Between shoulder and elbow of a small robot arm, one straight member joins two collars and lets three 1.5 mm cable cores pass inside. The collars' bores are 66.1 mm, and the stops inside them are 132 mm apart. One bore grips over 24 mm of length, the other over 14 mm. Each collar has a 2 mm clocking pin, 2.5 mm from its stop. The pins must lie on one line along the member, because they set the two joint axes parallel. At full joint torque it sees 56 N m, either in bending or in twist. When a joint's brake slips, it sees up to 120 N m. The arm works indoors beside students, and 60 are required a year.

Bending can come from any side and cables run through the middle, so a round tube is the natural section. It is 66 mm outside with a 2 mm wall, and 132 mm long. Drawn tube can run 0.15 mm over its size, and the collars leave only 0.1 mm on the diameter, so tube used as drawn might not go in. I take 6061-T6 tube of 70 mm with a 5 mm wall, bore it to 62 mm, then turn it on a mandrel to 66 mm, +0/−0.05 mm, and face it to length. The gap of at least 0.05 mm all round in the collars is room for adhesive.

The section modulus is 6245 mm³, so 56 N m gives 9 MPa, and the 120 N m of a slipping brake gives 19 MPa. Stiffness matters more. The tube bends by 56,000 × 132 / (69,000 × 206,000) = 0.0005 rad at full joint torque.

Twist passes through the bond. At the shorter collar it is spread over 14 mm of length at 33 mm radius, which makes 0.6 MPa in shear at 56 N m and 1.3 MPa at 120 N m. The pins are there for angle, not for load.

Both pin holes are reamed to 2.02 mm in one jig. That keeps them in line better than two separate set-ups would. The tube stays bare.

The model, in build123d:

```python
"""Upper arm tube."""

from collections import namedtuple
from dataclasses import dataclass
from build123d import *

X = Vector(1, 0, 0)
Z = Vector(0, 0, 1)
CUT = Mode.SUBTRACT
TIGHT = 0.02  # the pin holes are this much over the pins
Drilling = namedtuple("Drilling", "place d depth tap pitch thread_depth sink ream blind", defaults=(0, 0, 0, 0, False, False))


def frame(origin, z=Z, x=None):
    return Location(Plane(origin, x_dir=x, z_dir=z))


def deeper(places, depth):
    return [p * Pos(0, 0, -depth) for p in places]


def plain(places, d, depth, start=0, **more):
    return [Drilling(p, d, depth, **more) for p in deeper(places, start)]


def drill(holes):
    """Cuts drilled, tapped and countersunk holes from the part that is being built."""
    tools = []
    for h in holes:
        mouth = (h.tap or h.d) / 2
        side = [(h.sink / 2, 0), (mouth, mouth - h.sink / 2)] if h.sink else [(mouth, 0)]
        side += [(mouth, -h.thread_depth), (h.d / 2, -h.thread_depth), (h.d / 2, -h.depth)] if h.tap and h.blind else [(mouth, -h.depth)]
        outline = [(0, 0), *side, (0, -h.depth - 0.3 * h.d * h.blind)]
        tools.append(h.place * Rot(0, 0, 50) * Solid.revolve(Face(Wire.make_polygon([(r, 0, z) for r, z in outline])), 360, Axis.Z))
    add(tools, mode=CUT)


def rod(d, z0, z1, at=Location(), mode=Mode.ADD):
    with Locations(at * Pos(0, 0, (z0 + z1) / 2)):
        Cylinder(d / 2, abs(z1 - z0), mode=mode)


UPPER_ARM = 244
UPPER_TUBE = 66
TUBE_WALL = 2
BAND_STRETCH = 0.021
CARRIER_T = 6.5
PLATE_T = 2.5
STAR_BELOW = 13
STANDOFF = 6


@dataclass(frozen=True)
class JointSize:
    """One size of joint. z runs from the housing's output face to its cap, and the branch points along x."""
    name: str
    d: int  # barrel
    length: int
    out: int  # output face to the branch's axis
    branch: int  # barrel's axis to the branch's face
    socket: int
    rim_screw: int
    rim_count: int
    gear: int  # frame size of the strain wave set
    spline_d: int
    spline_w: float
    spline_pcd: int
    spline_count: int
    tie_screw: int
    pitch_d: float
    cup: float
    boss: float
    boss_pcd: int
    cup_screw: int
    pilot: int
    hub_screw: int
    race_d: int  # crossed roller bearing
    race_w: int
    hub_d: int
    hub_pcd: int
    stack: int  # motor
    overhang: float
    air_gap: int
    rotor_bore: int

    spline_z = property(lambda s: s.race_w + s.cup)
    carrier_z = property(lambda s: s.spline_z + s.spline_w)
    stack_z = property(lambda s: s.carrier_z + CARRIER_T + 0.5 + s.overhang)
    windings_top = property(lambda s: s.stack_z + s.stack + s.overhang)
    star_z = property(lambda s: s.length - STAR_BELOW)
    board_z = property(lambda s: s.length + PLATE_T + STANDOFF)
    rear_bore = property(lambda s: s.d - 12)
    plate_d = property(lambda s: s.d - 2.5)
    neck = property(lambda s: s.d - 2)
    band_bore = property(lambda s: round(s.neck * (1 - BAND_STRETCH), 1))
    rim_wall = property(lambda s: s.rim_screw + 2)
    rim_z = property(lambda s: s.rim_screw + 1.5)  # from the branch's face to the radial screws
    spigot = property(lambda s: 2 * s.rim_z)
    floor_x = property(lambda s: s.rear_bore / 2 + 3.5)
    window_r = property(lambda s: s.socket / 2 - 5)
    window_z = property(lambda s: s.out + s.window_r)


LARGE = JointSize("Size 2", 90, 106, 58, 60, 80, 4, 8, 20, 70, 7.5, 62, 8, 40, 50.8, 21.5, 32, 24, 5, 14, 4, 78, 12, 48, 40, 10, 5, 51, 40)
MIDDLE = JointSize("Size 1", 76, 88, 46, 52, 68, 3, 8, 17, 60, 6.5, 54, 8, 40, 43.2, 21.5, 28, 21, 4, 13, 4, 68, 11, 40, 32, 10, 4.5, 43, 33)
SMALL = JointSize("Size 0", 64, 74, 38, 45, 56, 3, 4, 14, 50, 6, 44, 6, 35, 35.6, 18.5, 25, 19, 3, 13, 3, 56, 10, 30, 24, 8, 4, 35, 26)
TUBE_STOP = {LARGE: 0, MIDDLE: 0, SMALL: -1}
CLOCK_PIN = 2
CLOCK_Z = 2.5
UPPER_TUBE_LENGTH = UPPER_ARM - LARGE.branch - MIDDLE.branch - TUBE_STOP[LARGE] - TUBE_STOP[MIDDLE]


def arm_tube_holes(tube, length, near, far):
    """Both lie in one line, so that the joints' axes come out parallel."""
    places = [frame((tube / 2, 0, z), X) for z in (CLOCK_Z - TUBE_STOP[near], length - CLOCK_Z + TUBE_STOP[far])]
    return plain(places, CLOCK_PIN + TIGHT, TUBE_WALL + 0.5, ream=True)


def make_arm_tube(tube, length, near, far):
    with BuildPart() as pipe:
        rod(tube, 0, length)
        Hole(tube / 2 - TUBE_WALL)
        drill(arm_tube_holes(tube, length, near, far))
    return pipe.part


UPPER_LINK = (UPPER_TUBE, UPPER_TUBE_LENGTH, LARGE, MIDDLE)

result = make_arm_tube(*UPPER_LINK)
```
